Fixed base of a small drone motor: it joins the arm, the wound core and the rotor's bearings. Heights are from the mounting face.

- Arm: four M3 screws from below, in crossed pairs 19 and 16 mm apart, entering 3 to 4 mm.
- Two ball bearings, 4 × 9 × 4 mm, at heights 2 to 6 and 12 to 16 mm. Their outer rings must not move.
- Core: bore 12 mm, from height 9.6 to 15.6 mm, keyed by a 1.5 × 5 mm pin centred 6.2 mm from the axis, in line with a screw of the wider pair.
- Snap ring and washers, up to 5.6 mm across, under the lower bearing; they must be reachable from below.
- Lead bundle: 5.9 mm wide, 5.5 mm high, leaving 44° from the wider screw pair, clockwise from the pin as seen from above. Its top stays below 7.3 mm, as the core's coils hang down to 7.6 mm and a rotor turns above 9.3 mm. Potting resin must hold it against a pull.
- Loads: 17 N away from the arm; 0.28 N m about the axis.
- 20,000 a year.

Two bearings must line up, so disc and tube are one piece of 6061-T6, with both 8.99 mm seats bored in one chucking. An 8 mm bore between them leaves a shoulder 0.5 mm wide, which takes the 17 N pull from the lower bearing.

The tube is 11.94 mm outside, leaving 0.03 mm all round for adhesive in the core. A 12.8 mm step sets the core's height, and a relief above it lets the core seat flat. The pin's half-groove still leaves about 0.95 mm of wall over the upper bearing.

The disc is 30 mm across and 4 mm thick, enough for the screws' full entry. A cone from 12 to 9 mm opens the underside to the snap ring.

The 5.5 mm bundle has to stay under 7.3 mm, so its channel is milled 2.3 mm into the disc's back. The channel narrows from 9.6 to 6.4 mm, and the potting bears on those shoulders when the leads are pulled.

CAD program (FreeCAD, mm):

```python
"""Base."""

import math
import FreeCAD as App
import Part
from FreeCAD import Vector

LEAD_IN = 0.3
M3 = 3
M3_MOUTH = 3.5
BEARING_D = 9
BEARING_W = 4
LOWER_BEARING_Z = 2
SEAT_D = BEARING_D - 0.01  # a light press on the outer rings, with retaining compound for when the tube is hot
BASE_D, BASE_T, BASE_EDGE_R, BASE_BACK_EDGE = 30, 4, 0.3, 0.2
MOUNT_WIDE, MOUNT_NARROW = 19, 16
RECESS_D = 12
STEP_D, STEP_ROOT_R = 12.8, 0.2  # the step under the stack
RELIEF_DEPTH, RELIEF_L = 0.15, 0.9  # just above the stack's step
TUBE_TOP_Z = 16
SHOULDER_D = 8  # between the bearings' outer rings
UPPER_BEARING_Z = TUBE_TOP_Z - BEARING_W
CHANNEL_ANGLE = -44  # the leads leave between two mounting holes
CHANNEL_W, CHANNEL_FROM, CHANNEL_TO, CHANNEL_R = 9.6, 8, 12.6, 2.2  # a pocket for the potting, in the base's back
GATE_W, CHANNEL_DEPTH = 6.4, 2.3  # its narrower way out, whose shoulders take a pull on the leads
CHANNEL_Z = BASE_T - CHANNEL_DEPTH
PIN_D = 1.5
PIN_L = 5
PIN_AT = 6.2
STACK_Z = 9.6
SHEET_T, SHEETS = 0.2, 30  # all from one die
STACK_H = SHEETS * SHEET_T
CORE_BORE = 12
CORE_GLUE = 0.06
TUBE_D = CORE_BORE - CORE_GLUE
PIN_Z = STACK_Z + STACK_H - PIN_L


def polyline(*points):
    """The straight edges through these (x, z) points."""
    return Part.makePolygon([Vector(x, 0, z) for x, z in points]).Edges


def arc(*points):
    """The arc through three (x, z) points."""
    return Part.Arc(*[Vector(x, 0, z) for x, z in points]).toShape()


def mounting_holes():
    return [(MOUNT_WIDE / 2, 0), (0, MOUNT_NARROW / 2), (-MOUNT_WIDE / 2, 0), (0, -MOUNT_NARROW / 2)]


def make_channel():
    """The pocket and its gate, along x."""
    pocket = Part.makeBox(CHANNEL_TO - CHANNEL_FROM, CHANNEL_W, CHANNEL_DEPTH,
                          Vector(CHANNEL_FROM, -CHANNEL_W / 2, CHANNEL_Z))
    upright = [e for e in pocket.Edges if e.BoundBox.ZLength > CHANNEL_DEPTH / 2]
    pocket = pocket.makeFillet(CHANNEL_R, upright)
    gate = Part.makeBox(BASE_D / 2, GATE_W, CHANNEL_DEPTH,
                        Vector(CHANNEL_FROM + CHANNEL_R, -GATE_W / 2, CHANNEL_Z))
    return pocket.fuse(gate).removeSplitter()


rim, step, tube, seat, shoulder = BASE_D / 2, STEP_D / 2, TUBE_D / 2, SEAT_D / 2, SHOULDER_D / 2
lower_floor = LOWER_BEARING_Z + BEARING_W
edge_mid = BASE_EDGE_R * (1 - math.sqrt(0.5))
root_mid = STEP_ROOT_R * (1 - math.sqrt(0.5))

section = [
    arc((rim - BASE_EDGE_R, 0), (rim - edge_mid, edge_mid), (rim, BASE_EDGE_R)),
    *polyline((rim, BASE_EDGE_R), (rim, BASE_T - BASE_BACK_EDGE), (rim - BASE_BACK_EDGE, BASE_T),
              (step + STEP_ROOT_R, BASE_T)),
    arc((step + STEP_ROOT_R, BASE_T), (step + root_mid, BASE_T + root_mid), (step, BASE_T + STEP_ROOT_R)),
    *polyline((step, BASE_T + STEP_ROOT_R), (step, STACK_Z),
              (tube - RELIEF_DEPTH, STACK_Z), (tube - RELIEF_DEPTH, STACK_Z + RELIEF_L / 2), (tube, STACK_Z + RELIEF_L),
              (tube, TUBE_TOP_Z - LEAD_IN), (tube - LEAD_IN, TUBE_TOP_Z),
              (seat + LEAD_IN, TUBE_TOP_Z), (seat, TUBE_TOP_Z - LEAD_IN),
              (seat, UPPER_BEARING_Z), (shoulder, UPPER_BEARING_Z),
              (shoulder, lower_floor), (seat, lower_floor), (seat, LOWER_BEARING_Z),
              (RECESS_D / 2, 0), (rim - BASE_EDGE_R, 0)),
]
base = Part.Face(Part.Wire(section)).revolve(Vector(0, 0, 0), Vector(0, 0, 1), 360)

for x, y in mounting_holes():
    hole = Part.makeCylinder(M3 / 2, BASE_T + 1, Vector(x, y, 0))
    mouth = Part.makeCone(M3_MOUTH / 2, 0, M3_MOUTH / 2, Vector(x, y, 0))
    base = base.cut(hole.fuse(mouth))

channel = make_channel()
channel.rotate(Vector(0, 0, 0), Vector(0, 0, 1), CHANNEL_ANGLE)
base = base.cut(channel)

pin = Part.makeCylinder(PIN_D / 2, TUBE_TOP_Z - PIN_Z, Vector(PIN_AT, 0, PIN_Z))
base = base.cut(pin)

result = base.removeSplitter()
Part.show(result)
```
